Fittings screw into the walls of welded oil and fuel tanks, but the walls are only 3 to 6 mm thick. Design the piece that gives each fitting its thread.

- The fittings have M22 × 1.5 studs to ISO 9974, 11 mm long, and seal with a ring under a hexagon 27 mm across flats.
- In three places the piece stands on the outside of a wall, over a hole of 24 mm.
- In the fourth, another plate stands 2 mm from the tank, so nothing may project; there the wall can be opened to suit. The fitting goes in last, through a 42 mm hole in that plate.
- The joint to the tank must hold oil or diesel at tank pressure, under constant shaking.
- 400 a year, all alike.

A disc answers all four places, because it can stand on a wall or be let into it flush. It is 12 mm thick, so the 11 mm stud finds thread over its whole length and doesn't stick out behind.

The hexagon measures 31 mm over its corners. At 36 mm the disc carries the whole sealing face and leaves over 2 mm outside it, so the weld round the rim stays off the face. The disc also covers the 24 mm hole by 6 mm all round.

Mild steel S235 welds readily to the tank's sheet, and tank pressure asks for no more strength. The blank is laser cut and then tapped. In the same clamping the side under the hexagon is faced, because the ring won't seal reliably on mill scale or on the tap's burr. That takes off some 0.3 mm, and the 11.7 mm left still hold the whole stud. Turning it from bar would give the same piece with more work.

CAD program (FreeCAD, mm):

```python
"""Port boss."""

import FreeCAD as App
import Part
from FreeCAD import Vector

TANK_FOOT = (40, 120, 12)
PORT_BOSS_D = 36
PORT_D = 22

t = TANK_FOOT[2]

boss = Part.makeCylinder(PORT_BOSS_D / 2, t)
port = Part.makeCylinder(PORT_D / 2, t + 2, Vector(0, 0, -1))

result = boss.cut(port)
Part.show(result)
```
